A drone's outrunner motor needs its fixed core: it holds the stator outside, two bearings inside, and stands on a cast pod.

Take the pod's mounting face as z = 0, with the motor's axis upright. The pod has a 34.04 mm recess, 1 mm deep, with a 25 mm hole in its floor, and four M4 screws from below at radius 24, at 45° to the arm. Bearings are 28 x 12 x 8 mm, from z -1 to 7 and from z 20 to 28, with a 13 mm spacer between their outer rings and another between their inner rings. The stator has a 38 mm bore and sits from z 7 to 27. Its windings begin at radius 30.5 and hang down to z 3.5. The spinning bell's underside is at z 31.5, and its 16 mm hub comes down to the upper bearing.

The rotor pulls up with 147 N; motor torque peaks at 5 N m. Cooling air must get across the pod's face to the coils. Heat should leave through the pod. Make 3,000 a year.

Bearings and stator must share one axis, so this is a turned part, with the flange milled afterwards. 6061-T6 conducts the stator's heat to the pod.

The post is hollow. Its bearing bore is 28.01 mm, a slip fit for rings that stand still. At the top a lip narrows to 25 mm and takes the thrust: 147 N / (π x 28 x 2 mm) is under 1 MPa. The bore is open below, so both bearings go in from there, and the pod's recess keeps the lower one in.

The stator is pressed on a knurled land that stands 0.08 mm over its bore. The land runs from z 7 to 19, between the bearings, so the press does not squeeze their seats. Above it the post is 37.94 mm and only guides.

The flange is 6 mm thick, tapped M4. It is cut back to a 43 mm core with four lobes 10 mm wide, and the cooling air passes between them. A 34 mm pilot centres the motor on the pod.

The part in FreeCAD (millimetres):

```python
"""Motor base. The pod's mounting face is at z = 7 here, so every height is 7 mm more than in the brief."""

import math
import FreeCAD as App
import Part
from FreeCAD import Vector

POD_PAD_Z = 7
STATOR_BORE = 38
STATOR_Z = 14
STATOR_H = 20
BASE_D, BASE_FLANGE_Z, BASE_TOP, PILOT_D, PILOT_H, LIP_D = 58, 13, 37, 34, 1, 25
MOTOR_SCREW_R, BASE_CORE_D, BASE_LOBE_W = 24, 43, 10
BEARING_D = 28
BEARING_W = 8
BEARING_ZS = (POD_PAD_Z - PILOT_H, 27)
SEAT_D = BEARING_D + 0.01
KNURL_OVER, STATOR_LAND = 0.08, 12  # the stator is pressed on a knurl that stands so much over its bore; it is drawn plain


def polar(r, degrees, across=0):
    """The point r along that direction and `across` to the left of it."""
    c, s = math.cos(math.radians(degrees)), math.sin(math.radians(degrees))
    return Vector(r * c - across * s, r * s + across * c, 0)


def turn(points):
    """Revolves (radius, z) points about the z axis."""
    corners = [Vector(r, 0, z) for r, z in points]
    face = Part.Face(Part.makePolygon(corners + corners[:1]))
    return face.revolve(Vector(0, 0, 0), Vector(0, 0, 1), 360)


MOTOR_SCREWS = [polar(MOTOR_SCREW_R, 45 + 90 * i) for i in range(4)]


def motor_base_profile():
    """From the pilot's end outward, up the post and down the bearing bore."""
    low, seat, post, bore = BEARING_ZS[0], BEARING_ZS[1] + BEARING_W, (STATOR_BORE + KNURL_OVER) / 2, SEAT_D / 2
    guide, land = STATOR_BORE / 2 - 0.03, STATOR_Z + STATOR_LAND  # the press lies between the bearings, clear of their seats
    return [(bore + 0.3, low), (PILOT_D / 2 - 0.3, low), (PILOT_D / 2, low + 0.3), (PILOT_D / 2, POD_PAD_Z), (BASE_D / 2, POD_PAD_Z), (BASE_D / 2, BASE_FLANGE_Z),
            (post + 2, BASE_FLANGE_Z), (post + 2, STATOR_Z), (post, STATOR_Z), (post, land), (guide, land + 0.5), (guide, STATOR_Z + STATOR_H), (guide - 1, BASE_TOP),
            (LIP_D / 2, BASE_TOP), (LIP_D / 2, seat), (bore, seat), (bore, low + 0.3)]


def base_flange():
    """A lobe for each screw; the cooling air passes between them."""
    core, half, fillet = BASE_CORE_D / 2, BASE_LOBE_W / 2, 3.2
    end = (BASE_D - 0.4) / 2 - half  # centre of the lobe's round end
    # centre of the fillet between core and lobe, along the lobe and across it
    across = half + fillet
    along = math.sqrt((core + fillet) ** 2 - across ** 2)
    turned = math.degrees(math.atan2(across, along))
    middle = math.radians(135 - turned / 2)
    mid_along, mid_across = along + fillet * math.cos(middle), across - fillet * math.sin(middle)
    edges = []
    for a in (45, 135, 225, 315):
        edges += [
            Part.Arc(polar(core, a - 90 + turned), polar(core, a - 45), polar(core, a - turned)).toShape(),
            Part.Arc(polar(core, a - turned), polar(mid_along, a, -mid_across), polar(along, a, -half)).toShape(),
            Part.LineSegment(polar(along, a, -half), polar(end, a, -half)).toShape(),
            Part.Arc(polar(end, a, -half), polar(end + half, a), polar(end, a, half)).toShape(),
            Part.LineSegment(polar(end, a, half), polar(along, a, half)).toShape(),
            Part.Arc(polar(along, a, half), polar(mid_along, a, mid_across), polar(core, a + turned)).toShape(),
        ]
    return Part.Face(Part.Wire(edges))


base = turn(motor_base_profile())
flange = base_flange().translated(Vector(0, 0, BEARING_ZS[0]))
base = base.common(flange.extrude(Vector(0, 0, BASE_TOP)))
for screw in MOTOR_SCREWS:
    base = base.cut(Part.makeCylinder(4 / 2, BASE_FLANGE_Z - POD_PAD_Z, screw + Vector(0, 0, POD_PAD_Z)))

result = base
Part.show(result)
```
